Every station and the arm of a bench robot stand on this part. Datum: top face, middle of the housing's front edge; x right, y back, mm.
- Housing: 2 mm sheet, window x ±226, y 23–405, to be filled flush. M4 studs hang down at (±235, 60/214/370). Leave room for screws at (±239, 450).
- Arm feet, on the sheet: M6 at (±160, 455/538), 6 mm pins at (±160, 496).
- Turntable, from below at (-128, 143): 27 spigot, three M4 at 18 radius, one straight in front.
- Reagents: 4 mm pins at (-5/45, 78).
- Blood cradle: from below M5 at (110/220, 50), M4 at (110/220, 326.5); from above M4 at (99, 107/295).
- Washer: M4 at (28/72, 386), 10 mm hexagon drain at (32, 370).
- Passages: 30 at (90, 480), 16 at (-120, 445) and (112, 342).

Piercing lifts the arm with 44 N at x 135–195, y 97. 150 a year.

Arm and stations must agree with each other, so all their holes belong in one plate. I mill it from 6061 aluminium and paint it. A folded sheet would be cheaper, but too thin to hold pressed pins and threads well.

The plate is 8 mm thick. Its rim and tail are cut down to 6 mm and lie under the housing's sheet; the full-height field fills the window flush, with a 0.5 mm gap all round for a bead of sealant against spills.

Piercing tips the arm with 44 N × 0.4 m = 17.6 N m. The blood tubes stand in front of the right foot, so that one takes nearly all of it. Over its two screws, 83 mm apart, that is up to 212 N, and with half the lift about 235 N on the front one, which M6 carries easily. The feet clamp the sheet against the tail.

Behind y 421 the plate narrows to x ±185, well clear of the housing's screws at x ±239. Pins are pressed into reamed holes. The turntable's and the cradle side's M4 threads go right through. A shallow groove, 2 mm wide, runs round the reagents' place.

The model, in build123d:

```python
"""Deck. The datum of stations and arm. Its field stands flush in the base's window, its rim and tail lie under the base's top."""

import itertools
import math
from build123d import *

UP = (0, 0, 1)
BACK = (0, 1, 0)
CLEARANCE = {3: 3.4, 4: 4.5, 5: 5.5, 6: 6.6}
PRESS = 0.02


def grid(xs, ys, zs):
    """Every point with one of the given x, y and z."""
    return list(itertools.product(*(v if isinstance(v, (tuple, list)) else (v,) for v in (xs, ys, zs))))


def pair(half, middle=0):
    return (middle - half, middle + half)


def ring(radius, count, z=0, start=0, centre=(0, 0)):
    turns = [math.radians(start + 360 * k / count) for k in range(count)]
    return [(centre[0] + radius * math.cos(a), centre[1] + radius * math.sin(a), z) for a in turns]


def shifted(points, x=0, y=0, z=0):
    return [(p[0] + x, p[1] + y, p[2] + z) for p in points]


def place(point, z_dir, x_dir=None):
    return Location(Plane(point, x_dir=x_dir, z_dir=z_dir))


def seats(points, way, unit=Location()):
    """A place on each point of a face that looks that way."""
    return [unit * place(p, way) for p in points]


def seen(points, unit, origin=Location()):
    """Points of one unit in the coordinates of another."""
    return [tuple((origin.inverse() * unit * Pos(*p)).position) for p in points]


DECK_Z = 100
COLUMN_Y = 414
DECK = Pos(0, 0, DECK_Z)
BASE_T = 2
FIELD_X, FIELD_Y, SEAM = 226, (23, 405), 0.5
DECK_T, DECK_RIM, DECK_END = 8, 16, 560
DECK_STUDS = grid(pair(235), (60, 214, 370), 0)
CABLE_WAY, TUBE_WAY, MIXER_WAY = (90, 480, 0), (-120, 445, 0), (112, 342, 0)
CAROUSEL_AT = (-128, 143)
REAGENT_X = 25
REAGENT_Y = 50
NEST_X, NEST_Y, NEST_R, NEST_SEAM = pair(48, REAGENT_X), (44, 344), 3, (2, 1)
REAGENT = Pos(REAGENT_X, REAGENT_Y, DECK_Z)
REAGENT_PINS = [(-30, 28, 0), (20, 28, 0)]  # offset, so that the block goes on one way only
WELL_AT = (50, 370)
WELL_W = 60
WELL = Pos(*WELL_AT, DECK_Z)
TOWER_W = 24
WELL_SCREWS = grid(pair(22), 16, 0)
TOWER_X = (TOWER_W - WELL_W) / 2
SHAFT_AT = (TOWER_X, 0)
UPRIGHT_X = 160
UPRIGHT_SCREWS, UPRIGHT_DOWEL = (41, 124), 82
SPIGOT_D = 27
DRIVE_SCREWS = ring(18, 3, start=60)
FLANGE_Z = (10.5, 14.5)
CAROUSEL_DRIVE = DECK * place((*CAROUSEL_AT, -DECK_T), UP, BACK)
CRADLE_X = 165
CRADLE_Y = 27
CRADLE_W = 154
CRADLE = Pos(CRADLE_X, CRADLE_Y, DECK_Z)
RACK_ENDS = (39, 289)
MIXER_Y = RACK_ENDS[1] + FLANGE_Z[1]
BLOCK_SCREWS, WALL_SCREWS = grid(pair(55), 23, 0), grid(pair(55), MIXER_Y - DECK_T / 2, 0)
CRADLE_SIDE_SCREWS = grid(11 - CRADLE_W / 2, (80, 268), 0)


def holes(points, way, d, depth):
    """Holes into the face that looks that way."""
    with Locations(*seats(points, way)):
        Cylinder(d / 2, depth, align=(Align.CENTER, Align.CENTER, Align.MAX), mode=Mode.SUBTRACT)


def pad(plane, u, v, height, radius, mode=Mode.ADD, taper=0):
    """A rounded rectangle between two u and two v of the plane, extruded along its normal."""
    with BuildSketch(plane) as outline:
        with Locations((sum(u) / 2, sum(v) / 2)):
            RectangleRounded(abs(u[1] - u[0]), abs(v[1] - v[0]), radius)
    extrude(outline.sketch, height, mode=mode, taper=taper)


def prism(plane, corners, height, radius=0, mode=Mode.ADD):
    """A polygon with rounded corners, extruded along the plane's normal."""
    with BuildSketch(plane) as outline:
        Polygon(*corners, align=None)
        if radius:
            fillet(outline.vertices(), radius)
    extrude(outline.sketch, height, dir=plane.z_dir, mode=mode)


# A bead of silicone fills the seam round the field against spills; it isn't drawn
rim, front, shoulder = FIELD_X + DECK_RIM, FIELD_Y[0] - DECK_RIM, FIELD_Y[1] + DECK_RIM
tail = UPRIGHT_X + 25
with BuildPart() as deck:
    prism(Plane.XY.offset(-DECK_T), [(-rim, front), (rim, front), (rim, shoulder), (tail, shoulder), (tail, DECK_END), (-tail, DECK_END), (-tail, shoulder), (-rim, shoulder)], DECK_T - BASE_T, 10)
    pad(Plane.XY.offset(-BASE_T), pair(FIELD_X - SEAM), (FIELD_Y[0] + SEAM, FIELD_Y[1] - SEAM), BASE_T, 3)
    with BuildSketch() as seam:
        with Locations((sum(NEST_X) / 2, sum(NEST_Y) / 2)):
            for more, mode in ((NEST_SEAM[0], Mode.ADD), (-NEST_SEAM[0], Mode.SUBTRACT)):
                RectangleRounded(NEST_X[1] - NEST_X[0] + more, NEST_Y[1] - NEST_Y[0] + more, NEST_R + more / 2, mode=mode)
    extrude(seam.sketch, -NEST_SEAM[1], mode=Mode.SUBTRACT)
    holes(DECK_STUDS, UP, 5, DECK_T)
    holes(grid(pair(UPRIGHT_X), [COLUMN_Y + y for y in UPRIGHT_SCREWS], 0), UP, CLEARANCE[6], DECK_T)
    holes(grid(pair(UPRIGHT_X), COLUMN_Y + UPRIGHT_DOWEL, 0), UP, 6 - PRESS, DECK_T)
    holes([(*CAROUSEL_AT, 0)], UP, SPIGOT_D, DECK_T)
    holes(seen(shifted(DRIVE_SCREWS, z=DECK_T), CAROUSEL_DRIVE, DECK), UP, 4, DECK_T)
    holes(seen(REAGENT_PINS, REAGENT, DECK), UP, 4 - PRESS, DECK_T)
    holes(seen(CRADLE_SIDE_SCREWS, CRADLE, DECK), UP, 4, DECK_T)
    holes(seen(BLOCK_SCREWS, CRADLE, DECK), UP, CLEARANCE[5], DECK_T)
    holes(seen(WALL_SCREWS, CRADLE, DECK) + seen(WELL_SCREWS, WELL, DECK), UP, CLEARANCE[4], DECK_T)
    holes([TUBE_WAY, MIXER_WAY, *seen([(*SHAFT_AT, 0)], WELL, DECK)], UP, 16, DECK_T)
    holes([CABLE_WAY], UP, 30, DECK_T)

result = deck.part
```
